- Top plate of a suction foot that rolls round a track; 480 a year, outdoors.
- Datum: the chain pin's axis at the plate's underside; x out of the loop, y along the chain, in mm.
- Holder beneath: M6 threads at (15.5, ±15).
- Side rollers hang beneath on M6 studs at (-6.8, ±16) and (-43.2, 0).
- Two face rollers, 30 mm across, have M6 studs along x at y = ±45, 5 mm above the underside. They screw in from x = -10.5.
- A rail 15 wide, its carriage 32 wide and a bracket 42 wide pass up through the plate between x = 20 and 42.
- A piston rod, 10 mm across, ends beneath at (61, 0), with a washer 18 mm across between it and the plate. Its 8 mm shoulder screw, with a 6 mm shoulder, must float 0.75 mm each way. It pulls or pushes with 390 N.
- On top: a valve, M3 at (48, ±15), and a circuit tray, M3 at (-4, ±34).
- One foot in twelve carries a 6 × 3 mm magnet beneath, at (-34, 0).

The face rollers settle the thickness. Their M6 studs screw into the plate's edge, 5 mm up, so 10 mm leaves 2 mm of metal above and below the thread. Laser-cut 6061-T6, drilled and tapped in a jig, suits 480 a year.

A window lets rail, carriage and bracket through with 0.5 mm to spare at the sides. Two arms reach round it to the piston rod. They are narrowest beside the bracket, 6 mm each. There 390 N × 25.5 mm gives 9.9 N m on a section modulus of 200 mm³, or 50 MPa.

The rod's hole is 9.5 mm for the 8 mm shoulder. A milled recess, 15 mm across and 4.3 mm deep, leaves 5.7 mm under the head of a 6 mm shoulder. So the screw tightens on the rod and still floats, and only the rail guides the leg.

Every plate gets the magnet's pocket, so there is one version to make and stock.

The part in build123d (millimetres):

```python
"""Upper roller plate."""

import itertools
from typing import NamedTuple
from build123d import *

UP, DOWN = (0, 0, 1), (0, 0, -1)
RIGHT = (1, 0, 0)
TOP = (Align.CENTER, Align.CENTER, Align.MAX)
BOTH = (1, -1)
RIM_OUT = -22
RIM_IN = -28
FLAG_X = -34  # the magnet's pocket, in the underside
ROLLER_D = 30
ROLLER_PLAY = 0.2
ROLLER_LEAD, FACE_LEAD, EAR_X, EAR_W = 16, 45, -10.5, 12  # face rollers 90 apart take the climbing moment: 165 N each, 280 N at the rated pull
ROLLERS = [*((RIM_OUT + ROLLER_PLAY + ROLLER_D / 2, k * ROLLER_LEAD) for k in BOTH), (RIM_IN - ROLLER_PLAY - ROLLER_D / 2, 0)]  # two outside the rim, one inside
PLATE_T, PLATE_SCREW_X, PLATE_SCREW_Y = 10, 15.5, 15
FOOT_W = 42
HOLDER_X = 10
RAIL_X = 20
RAIL_W = 15
CARRIAGE_W = 32
BRACKET_X = RAIL_X + 16
BRACKET_T = 6
BRACKET_W = FOOT_W
ROD_SHOULDER = 6
ROD_FLOAT = 0.75
ROD_LASH = 0.3
ROD_RECESS_D = 15
CYLINDER_W = 38
CYLINDER_X = BRACKET_X + BRACKET_T + CYLINDER_W / 2
VALVE_X = 54
VALVE_SCREWS = [(-6, 15), (-6, -15)]
NODE_X = 4
NODE_SCREWS = [(-8, 34), (-8, -34)]
PITCH = {3: 0.5, 4: 0.7, 5: 0.8, 6: 1, 8: 1.25, 10: 1.5, 12: 1.75}
CLEARANCE = {3: 3.4, 4: 4.5, 5: 5.5, 6: 6.6, 8: 9, 10: 11, 12: 13}


class Bore(NamedTuple):
    """A hole from a face: drilled, reamed, bored or tapped. A blind thread is drilled three pitches deeper."""

    at: tuple
    along: tuple
    d: float
    depth: float
    kind: str = "drill"
    pitch: float = 0
    sink: float = 0
    blind: bool = False

    @property
    def mouth(self):
        return facing(self.at, -Vector(self.along))


def facing(at, way):
    return Plane(origin=at, z_dir=way).location


def clear(spots, m, depth, along=DOWN, sunk=False):
    return [Bore(at, along, CLEARANCE[m], depth, sink=2.24 * m if sunk else 0) for at in spots]


def tapped(spots, m, depth, along=DOWN, blind=False, pitch=None):
    return [Bore(at, along, m, depth, "tap", pitch or PITCH[m], blind=blind) for at in spots]


def drilled(spots, d, depth, along=DOWN, kind="drill"):
    return [Bore(at, along, d, depth, kind) for at in spots]


def drill(*tables):
    """Cuts these holes in the part that is being built."""
    for _, alike in itertools.groupby(itertools.chain(*tables), key=lambda h: h[2:]):
        alike = list(alike)
        hole = alike[0]
        with Locations([h.mouth for h in alike]):
            Cylinder(hole.d / 2, hole.depth, align=TOP, mode=Mode.SUBTRACT)
            if hole.blind:
                Cylinder((hole.d - hole.pitch) / 2, hole.depth + 3 * hole.pitch, align=TOP, mode=Mode.SUBTRACT)
            if hole.sink:
                Cone(hole.d / 2, hole.sink / 2, (hole.sink - hole.d) / 2, align=TOP, mode=Mode.SUBTRACT)


def level(spots, z):
    return [(x, y, z) for x, y in spots]


def rounded(corners, radius):
    with BuildSketch() as outline:
        area = sum(p[0] * q[1] - p[1] * q[0] for p, q in zip(corners, corners[1:] + corners[:1]))
        Polygon(*(corners if area > 0 else corners[::-1]), align=None)
        if radius:
            fillet(outline.vertices(), radius)
    return outline.sketch


DRAG_PIN = 8
PLATE_SCREWS = [(PLATE_SCREW_X, k * PLATE_SCREW_Y) for k in BOTH]
EAR_T, NECK_W = 10, 12
PLATE_HOLES = clear(level(PLATE_SCREWS, PLATE_T), 6, PLATE_T, sunk=True)
PLATE_STUD_THREADS = tapped(level(ROLLERS, 0), 6, PLATE_T, UP) + tapped([(EAR_X, k * FACE_LEAD, PLATE_T / 2) for k in BOTH], 6, EAR_T, RIGHT)
PLATE_INNER = [  # one half, from the neck's tip to the back of an ear
    (ROLLERS[2][0] - NECK_W / 2, NECK_W / 2), (EAR_X - 2, NECK_W / 2), (EAR_X - 2, ROLLER_LEAD + 6), (EAR_X + 4, ROLLER_LEAD + 11), (EAR_X, FACE_LEAD - EAR_W / 2 - 2),
    (EAR_X, FACE_LEAD + EAR_W / 2), (EAR_X + EAR_T, FACE_LEAD + EAR_W / 2), (EAR_X + EAR_T, FACE_LEAD - EAR_W / 2),
]
PLATE_WINDOW_X, PLATE_WINDOW = 3.5, (18, 15)
RAIL_NOTCH = [(RAIL_X - 0.5, RAIL_W / 2 + 0.5), (RAIL_X + 3.5, RAIL_W / 2 + 0.5)]
MAGNET_HOLE = drilled([(FLAG_X, 0, 0)], 6.1, 3, UP)
UPPER_ROD_HOLE = drilled([(CYLINDER_X, 0, PLATE_T)], DRAG_PIN + 2 * ROD_FLOAT, PLATE_T)
UPPER_ROD_RECESS = drilled([(CYLINDER_X, 0, PLATE_T)], ROD_RECESS_D, PLATE_T - ROD_SHOULDER + ROD_LASH)
UPPER_THREADS = tapped([(VALVE_X + x, y, PLATE_T) for x, y in VALVE_SCREWS] + [(NODE_X + x, y, PLATE_T) for x, y in NODE_SCREWS], 3, PLATE_T)


def both_halves(half):
    return [(x, -y) for x, y in half] + half[::-1]


def plate_outline(outer):
    with BuildSketch() as outline:
        add(rounded(both_halves(PLATE_INNER + outer), 0))
        fillet(outline.vertices().group_by(Axis.X)[0], NECK_W / 2 - 1)
        with Locations((PLATE_WINDOW_X, 0)):
            RectangleRounded(*PLATE_WINDOW, 4, mode=Mode.SUBTRACT)
    return outline.sketch


def upper_plate_outline():
    """Rail, carriage and bracket rise through its window; the piston rod floats in its tip."""
    side, far = BRACKET_W / 2 + 0.5, BRACKET_X + BRACKET_T + 0.5
    window = [*RAIL_NOTCH, (RAIL_NOTCH[1][0], CARRIAGE_W / 2 + 0.5), (BRACKET_X - 4, CARRIAGE_W / 2 + 0.5), (BRACKET_X - 0.5, side), (far, side)]
    with BuildSketch() as outline:
        add(plate_outline([(HOLDER_X, side + 6), (far + 3, side + 6), (CYLINDER_X + 11, 5)]))
        add(rounded(both_halves(window), 0), mode=Mode.SUBTRACT)
    return outline.sketch


with BuildPart() as plate:
    extrude(upper_plate_outline(), amount=PLATE_T)
    drill(PLATE_HOLES, PLATE_STUD_THREADS, UPPER_ROD_HOLE, UPPER_ROD_RECESS, UPPER_THREADS, MAGNET_HOLE)

result = plate.part
```
